- Half of a shell round a robot's forearm. It carries a foil electrode that senses people, and takes the knocks.
- Stations are distances from the elbow axis along the link.
- The forearm is a raw casting: 84 mm across at 70, 76 at 200, 86 at 301. The shell may cover 70 to 301.
- At 180, a 5 mm pin stands 5.5 mm out of the casting in the middle of each half.
- Foam pads on the casting support the shell. Foil and foam inside it take 1.2 mm.
- The electrode's leads leave at the wrist end.
- An outside cable is tied on at station 205.
- Another link passes 56 mm from the forearm's centreline.
- Must come off with a screwdriver.
- 1,200 halves a year.

The electrode needs an insulating, tough skin, so I mould it in PC-ABS, 2 mm thick. Both halves are the same piece: one long edge has the seats for three screw heads, the other the pilot holes for three threads. Turned by 180°, they fit each other, and one mould serves all 1,200.

The outside follows the casting from 102 mm through 93 to about 100, which stays inside the 56 mm limit. Toward the casting everything keeps 1.2 mm, because a raw surface scatters and the shell should sit on the foam alone. The end walls close in to that same gap.

A boss with a 5.2 mm bore takes the pin at 180, so the shell can neither turn nor slide. The wrist end has a notch for the leads. Two 3 mm holes, 8 mm apart, take the cable's tie; they run almost square to the mould's pull, so they are drilled after moulding. End faces and bosses have 1° of draft. A row of slanted flutes, just under 0.4 mm deep, runs round near the elbow.

The part in FreeCAD (millimetres):

```python
"""Forearm sleeve. Both halves are alike: each has the screws' heads along one edge and their threads along the other."""

import math
import FreeCAD as App
import Part
from FreeCAD import Vector

FOREARM = 357
LEAD_IN = 0.5
BAND = 8  # width of the blue ring between two links
SMALL_D = 86  # barrel and neck
SMALL_NECK = 48  # from the barrel's axis to the neck's shoulder
FOREARM_ROWS = [(70, 84), (200, 76), (FOREARM - SMALL_NECK - BAND, SMALL_D)]  # under the sleeve
SLEEVE_WALL, SLEEVE_PLAY, SLEEVE_DRAFT = 2, 0.1, math.tan(math.radians(1))
FOREARM_SLEEVE_ROWS = [(72, 102), (205, 93), (FOREARM_ROWS[-1][0], 100.5)]
FLUTE_D = 30
FLUTE_DEPTH = 0.5
FLUTE_SLANT = -30
FLUTE_STEP = 11
SLEEVE_SCREW, SLEEVE_PILOT, LUG_GRIP, LUG_SCREW_IN, POCKET = (2.2, 9.5), 1.7, 3, 3.4, 4.8
LUG_D = (7.4, 4.6)  # round a screw's head, and round its thread
FOREARM_LUGS = [(50.2, 84), (48.6, 112), (48.9, 280)]  # the sleeve's radius, and the distance along the link
CASTING_PLAY = 1.2
SLEEVE_KEY, SLEEVE_KEY_AT, KEY_BOSS = (5, 10), 180, (8.4, 5.2)
LEAD_NOTCH = (5, 4)
TIE_HOLE, TIE_BRIDGE = 3, 8  # pairs of holes for the ties of the camera's cable
FOREARM_TIE = (10, FOREARM_SLEEVE_ROWS[1][0], 37)

X, Y, Z = Vector(1, 0, 0), Vector(0, 1, 0), Vector(0, 0, 1)


def chamfered(profile):
    """The corners of a closed profile of (r, z), or (r, z, chamfer)."""
    corners = []
    for before, (r, z, *chamfer), after in zip([profile[-1], *profile], profile, [*profile[1:], profile[0]]):
        ways = [Vector(other[0] - r, other[1] - z, 0).normalize() * chamfer[0] for other in (before, after)] if chamfer else [Vector()]
        corners += [(r + way.x, z + way.y) for way in ways]
    return corners


def turn(profile, origin, axis, x_dir):
    """Revolves a profile, drawn towards x_dir, about an axis."""
    points = [origin + x_dir * r + axis * z for r, z in chamfered(profile)]
    return Part.Face(Part.makePolygon(points + [points[0]])).revolve(origin, axis, 360)


def spline(points):
    curve = Part.BSplineCurve()
    curve.interpolate(points)
    return curve.toShape()


def waisted(rows, less=0):
    """A round body through rows of (z, diameter), thinner by less on each side."""
    points = [Vector(0, less - d / 2, z) for z, d in rows]  # the seam is at -y, clear of the parting
    ends = Part.makePolygon([points[-1], Vector(0, 0, rows[-1][0]), Vector(0, 0, rows[0][0]), points[0]])
    return Part.Face(Part.Wire([spline(points), *ends.Edges])).revolve(Vector(), Z, 360)


def radius_at(rows, z):
    line = Part.makeLine(Vector(0, z, 0), Vector(100, z, 0))
    return spline([Vector(d / 2, station, 0) for station, d in rows]).distToShape(line)[1][0][0].x


def drafted(start, end):
    """A slab between two stations. Its faces close in to both sides of the parting at y = 0."""
    lean = 60 * SLEEVE_DRAFT
    outline = [(0, start), (60, start + lean), (60, end - lean), (0, end), (-60, end - lean), (-60, start + lean), (0, start)]
    return Part.Face(Part.makePolygon([Vector(-150, y, z) for y, z in outline])).extrude(Vector(300, 0, 0))


def forearm_sleeve_skin(less=0):
    slab = drafted(FOREARM_SLEEVE_ROWS[0][0] + less + SLEEVE_PLAY, FOREARM_SLEEVE_ROWS[-1][0] - less - SLEEVE_PLAY)
    return waisted(FOREARM_SLEEVE_ROWS, less).common(slab)


def shell(form, room):
    cover = form.cut(room)
    return cover.cut(Part.makeBox(1000, 200, 1000, Vector(-500, -200, -500))).removeSplitter()


def cut_flutes(body, r, z, angles, taper=0):
    """Slanted scallops round a sleeve. They stop short of the parting"""
    cylinder = Part.makeCylinder(FLUTE_D / 2, 50, Vector(0, 0, -25))
    for angle in angles:
        place = (App.Placement(Vector(), App.Rotation(Z, angle))
                 * App.Placement(Vector(r, 0, z), App.Rotation(Y, -taper))
                 * App.Placement(Vector(FLUTE_D / 2 - FLUTE_DEPTH, 0, 0), App.Rotation(X, FLUTE_SLANT)))
        body = body.cut(cylinder.transformed(place.toMatrix()))
    return body


def across_seam(lugs):
    """Seats for the heads of a sleeve's screws."""
    return [Vector(x - math.copysign(LUG_SCREW_IN, x), LUG_GRIP, z) for x, z in lugs]


def slot(seat, r, height):
    """A round-ended outline that runs outwards from a seat."""
    out = math.copysign(1, seat.x)
    near = seat + Y * height
    far = near + X * (out * 2 * POCKET)
    side, tip = Z * r, X * (out * r)
    return Part.Wire([
        Part.Arc(near - side, near - tip, near + side).toShape(),
        Part.LineSegment(near + side, far + side).toShape(),
        Part.Arc(far + side, far + tip, far - side).toShape(),
        Part.LineSegment(far - side, near - side).toShape(),
    ])


def cut_pockets(body, lugs):
    """Round-ended channels that lead to the screws' heads."""
    for seat in across_seam(lugs):
        channel = Part.makeLoft([slot(seat, POCKET / 2, 0), slot(seat, POCKET / 2 + 30 * SLEEVE_DRAFT, 30)], True, True)
        body = body.cut(channel)
    return body


def leave_lugs(room, lugs, heads):
    """Shapes a sleeve's room: bosses with a clear hole under the heads, or else with a pilot hole in which the screws form their thread."""
    r, hole, depth = (LUG_D[0] / 2, SLEEVE_SCREW[0] + 0.3, LUG_GRIP) if heads else (LUG_D[1] / 2, SLEEVE_PILOT, SLEEVE_SCREW[1] - LUG_GRIP + 1)
    for seat in across_seam(lugs):
        foot = seat - Y * LUG_GRIP
        outwards = Vector(math.copysign(1, seat.x), 0, 0)
        room = room.cut(turn([(0, 0), (r, 0), (r + 30 * SLEEVE_DRAFT, 30), (0, 30)], foot, Y, outwards))
        room = room.fuse(Part.makeCylinder(hole / 2, depth, foot, Y))
    return room


FOREARM_HEAD_LUGS = [(-r, z) for r, z in FOREARM_LUGS]
KEY_SEAT = Vector(0, radius_at(FOREARM_ROWS, SLEEVE_KEY_AT), SLEEVE_KEY_AT)


def forearm_sleeve_bodies():
    end = FOREARM_SLEEVE_ROWS[-1][0]
    form = forearm_sleeve_skin()
    form = cut_flutes(form, FOREARM_LUGS[1][0], FOREARM_LUGS[1][1], [90 + FLUTE_STEP * (k + 0.5) for k in range(-7, 6)], taper=2.7)
    form = cut_pockets(form, FOREARM_HEAD_LUGS)

    room = forearm_sleeve_skin(SLEEVE_WALL)
    room = leave_lugs(room, FOREARM_HEAD_LUGS, heads=True)
    room = leave_lugs(room, FOREARM_LUGS, heads=False)
    room = room.fuse(waisted(FOREARM_ROWS, -CASTING_PLAY))
    (boss, bore), mouth, lean = (d / 2 for d in KEY_BOSS), CASTING_PLAY + 0.2, SLEEVE_KEY[1] * SLEEVE_DRAFT
    room = room.cut(turn([(bore, mouth, LEAD_IN), (boss, mouth), (boss + lean, SLEEVE_KEY[1]), (bore - lean, SLEEVE_KEY[1])], KEY_SEAT, Y, Z))

    top, height = SMALL_D / 2 + LEAD_NOTCH[1], 2 * LEAD_NOTCH[1]
    wide = LEAD_NOTCH[0] / 2 + 1
    narrow = wide - height / math.tan(math.radians(80))
    outline = [(-wide, top - height), (wide, top - height), (narrow, top), (-narrow, top), (-wide, top - height)]
    notch = Part.Face(Part.makePolygon([Vector(x, y, end + 1) for x, y in outline]))
    room = room.fuse(notch.extrude(Vector(0, 0, -SLEEVE_WALL - 3)))
    return form, room


def forearm_sleeve_holes():
    """Cutters for the cable tie's holes."""
    angle, z, slant = FOREARM_TIE
    turned = App.Rotation(Z, angle)
    outwards = turned.multVec(X)
    middle = outwards * (FOREARM_SLEEVE_ROWS[1][1] / 2) + Z * z
    along = turned.multVec(Vector(0, math.cos(math.radians(slant)), math.sin(math.radians(slant))))
    depth = SLEEVE_WALL + 2
    return [Part.makeCylinder(TIE_HOLE / 2, depth + 0.5, middle + along * (way * TIE_BRIDGE / 2) - outwards * depth, outwards) for way in (1, -1)]


sleeve = shell(*forearm_sleeve_bodies())
for hole in forearm_sleeve_holes():
    sleeve = sleeve.cut(hole)

result = sleeve
Part.show(result)
```
